A microplate is held down at each end by a sliding clip, pulled open by a gloved finger. Design that clip. Datum: the axis of a fixed 4.0 mm screw shank, at the level of the acetal seat the clip slides on.

Toward the plate: the flange edge is 6.6 mm away, ±0.4 mm, with its top 0.4 mm above the seat; the plate's body starts at 8.25 mm. Overlap the flange by 1 mm or more when shut, clear it by 1 mm or more when open. The seat has a conical nose, 3.4 mm across and 0.7 mm high, centred 4.1 mm toward the plate. It must drop into the clip when shut and lift it when pulled.

Away from the plate: the seat ends at 4.3 mm, the base at 10.5 mm. Guides stand 18.6 mm apart. A 7 mm washer presses on top with up to 17 N. Nothing may rise above 7 mm.

The flange pushes up with 5.5 N; a careless hand presses the outer end with 50 N. Ethanol wipes; 1,600 a year.

The careless hand sets the thickness and the steel. With the finger tab's outer face at 11.5 mm, 50 N acts 7.2 mm beyond the seat's edge: 360 N·mm on an 18 mm wide strip. At 1 mm that is 120 MPa, and annealed stainless 304 yields at about 210. Pulled open, the lever is 11.1 mm and the slot weakens the strip: 240 MPa, so a lean there would bend annealed sheet slightly. It misses the 50 N by about 30 MPa, so I make the clip from cold-rolled 304 with a yield of at least 350 MPa. That leaves 110 MPa in hand, still at 1 mm.

For 1,600 a year I laser cut the blank and bend one tab, 6 mm high with a 1 mm inside radius. Square corners and raw edges on the tab can tear a glove and cut the finger, so its two top corners are rounded to 2 mm in the blank, and all edges are deburred after the lip is ground and before bending.

One slot does three jobs. It is 4.4 mm wide and 7.9 mm long, so its ends stop the travel on the shank after 3.9 mm. Shut, it also covers the nose, and its inner end climbs the nose when pulled.

The lip ends at 8.2 mm, just short of the longest plate body, and overlaps the flange by 1.2 mm at worst. A small 25° ramp under it helps it over the flange. The top of the lip is bevelled; both slopes are ground.

CAD program (OpenSCAD, mm):

```openscad
// Clip. The origin is on the underside, where the screw stands when the clip is shut; the lip points to -x.
// Cold-rolled 304, yield at least 350 MPa; all edges deburred before bending.

$fn = 96;
eps = 0.01;

clip_w = 18;
clip_t = 1;
clip_bend_r = 1;
clip_in = 8.2;
clip_out = 11.5;
bevel_l = 1.6;
tab_h = 6;
tab_r = 2;
bevel_angle = 18;
ramp_l = 0.4;
ramp_angle = 25;
slot_l = 7.9;
slot_w = 4.4;
lip_bottom = ramp_l * tan(ramp_angle);
lip_top = clip_t - bevel_l * tan(bevel_angle);
shank_d = 4;
slot_x = (shank_d - slot_l) / 2;

// points of an arc about c, from angle a0 to a1
function arc(c, r, a0, a1, n = $fn / 4) =
    [for (i = [0 : n]) let (a = a0 + (a1 - a0) * i / n) c + r * [cos(a), sin(a)]];

module profile() {
    bend_r = clip_bend_r + clip_t;
    bend_c = [clip_out - bend_r, bend_r];

    polygon(concat(
        arc(bend_c, bend_r, -90, 0),
        [[clip_out, tab_h], [clip_out - clip_t, tab_h]],
        arc(bend_c, clip_bend_r, 0, -90),
        // the lip: a bevel on top, a lead-in below
        [
            [-clip_in + bevel_l, clip_t],
            [-clip_in, lip_top],
            [-clip_in, lip_bottom],
            [-clip_in + ramp_l, 0]
        ]
    ));
}

module slot(l, w) {
    hull()
        for (s = [-1, 1])
            translate([s * (l - w) / 2, 0])
                circle(d = w);
}

// what the rounding takes off the tab's two top corners
module tab_corners() {
    for (s = [-1, 1])
        difference() {
            translate([s * clip_w / 2, tab_h])
                square(2 * tab_r, center = true);
            translate([s * (clip_w / 2 - tab_r), tab_h - tab_r])
                circle(r = tab_r);
        }
}

difference() {
    rotate([90, 0, 0])
        linear_extrude(height = clip_w, center = true)
            profile();

    // the slot's ends stop the travel
    translate([slot_x, 0, -eps])
        linear_extrude(height = clip_t + 2 * eps)
            slot(slot_l, slot_w);

    // round corners spare the glove
    translate([clip_out - clip_t - eps, 0, 0])
        rotate([90, 0, 90])
            linear_extrude(height = clip_t + 2 * eps)
                tab_corners();
}
```
